A camera head of about 9 kg pans on a fixed, upright post, and its supply leads rise through the middle. Heights count from the floor of the 52 mm pocket in the foot, where four M4 threads lie on a 40 mm circle. Two 25 × 37 × 7 mm ball bearings sit at 11 to 18 mm and 30 to 37 mm, and the turning neck begins 9 mm up. Above the bearings a worm wheel with a 24 mm bore reaches from 37 to 75 mm; it must slide on by hand and then stand still against 8 N m, held by an M5 set screw at 60 mm. Indoor use; 50 a year.

The post is all diameters on one axis, so it is turned and drilled from bar and ground on its seats. Stainless 303 cuts freely and needs no coating, which would spoil the fits.

A 51.9 mm flange centres it in the pocket. At 4 mm thick, with 4 mm screw heads on top, it stays 1 mm below the turning neck. A 28 mm shoulder carries the lower bearing, and both bearings press onto 25.01 mm.

Above them the post drops to 23.99 mm, so the upper bearing passes freely and the wheel slides on with 0.01 mm of play. The set screw lands on a flat 1 mm deep; its burr stays below the surface, and the wheel comes off again. The 15 mm bore passes the leads. Torsion beside it is only 8,000 × 12 / 27,600 = 3.5 MPa.

The part in CadQuery (millimetres):

```python
"""Pan post. z counts from the underside of the foot; the floor of its pocket is z = 15."""

import cadquery as cq

CLEAR = {2: 2.4, 2.5: 2.9, 3: 3.4, 4: 4.5, 5: 5.5, 6: 6.6, 8: 9}  # ISO 273 clearance holes
BEARINGS = {"6803": (17, 26, 5), "6805": (25, 37, 7), "6801": (12, 21, 5), "688": (8, 16, 5), "684": (4, 9, 4)}  # bore, outside, width
LEAD_IN = 0.5  # chamfer of bores and spigots
CLOSE = 0.01  # play of what must run true and still come off by hand: g5 in H6
COUPLING_PLAY = 0.1  # of a spigot in a milled recess
SEAT = 0.01
PAN = 3
FOOT_H = 23
CASE_BOTTOM = 50
CASE_WALL = 7
POST_BORE, POST_FLANGE, POST_PCD, POST_TOP, PAN_BEARINGS = 15, 52, 40, 92, (26, 45)
HEAD_WORM = {"module": 1, "teeth": 50, "d": 16, "length": 20, "width": 10, "bore": 5, "apart": 33}  # lead angle 3.6 degrees: holds by itself
BRACKET_AXIS = 28
PAN_HUB = 24
WHEEL_HUB = 10
HUB_WALL = 6
POST_FLAT = (8, 1)

CASE_FLOOR = CASE_BOTTOM + CASE_WALL
PAN_WHEEL_Z = CASE_FLOOR + BRACKET_AXIS
PAN_WHEEL_ANGLE = PAN + 90 - 12 * 360 / HEAD_WORM["teeth"]


def post_flat():
    """Under the pan wheel's set screw."""
    z = PAN_WHEEL_Z - (HEAD_WORM["width"] + WHEEL_HUB) / 2
    return (
        cq.Workplane("XY")
        .box(HUB_WALL, PAN_HUB, POST_FLAT[0], centered=(False, True, True))
        .translate((PAN_HUB / 2 - POST_FLAT[1], 0, z))
        .rotate((0, 0, 0), (0, 0, 1), PAN_WHEEL_ANGLE + 90)
    )


journal, seat, hub = BEARINGS["6805"][0] + SEAT, FOOT_H - 8, PAN_BEARINGS[1] + BEARINGS["6805"][2]
bore_r = POST_BORE / 2
flange_r = (POST_FLANGE - COUPLING_PLAY) / 2
journal_r = journal / 2
spigot_r = (PAN_HUB - CLOSE) / 2

post = (
    cq.Workplane("XZ")
    .polyline([
        (bore_r, seat + 1),
        (bore_r + 1, seat),
        (flange_r - LEAD_IN, seat),
        (flange_r, seat + LEAD_IN),
        (flange_r, seat + 4),
        (14, seat + 4),
        (14, PAN_BEARINGS[0]),
        (journal_r, PAN_BEARINGS[0]),
        (journal_r, hub - 0.25),
        (journal_r - 0.25, hub),
        (spigot_r, hub),
        (spigot_r, POST_TOP - LEAD_IN),
        (spigot_r - LEAD_IN, POST_TOP),
        (bore_r + 1, POST_TOP),
        (bore_r, POST_TOP - 1),
    ])
    .close()
    .revolve(360, (0, 0), (0, 1))
    .cut(post_flat())
)
post = (
    post.copyWorkplane(cq.Workplane("XY", origin=(0, 0, seat + 4)))
    .polarArray(POST_PCD / 2, 45, 360, 4)
    .hole(CLEAR[4], 4)
)

result = post
```
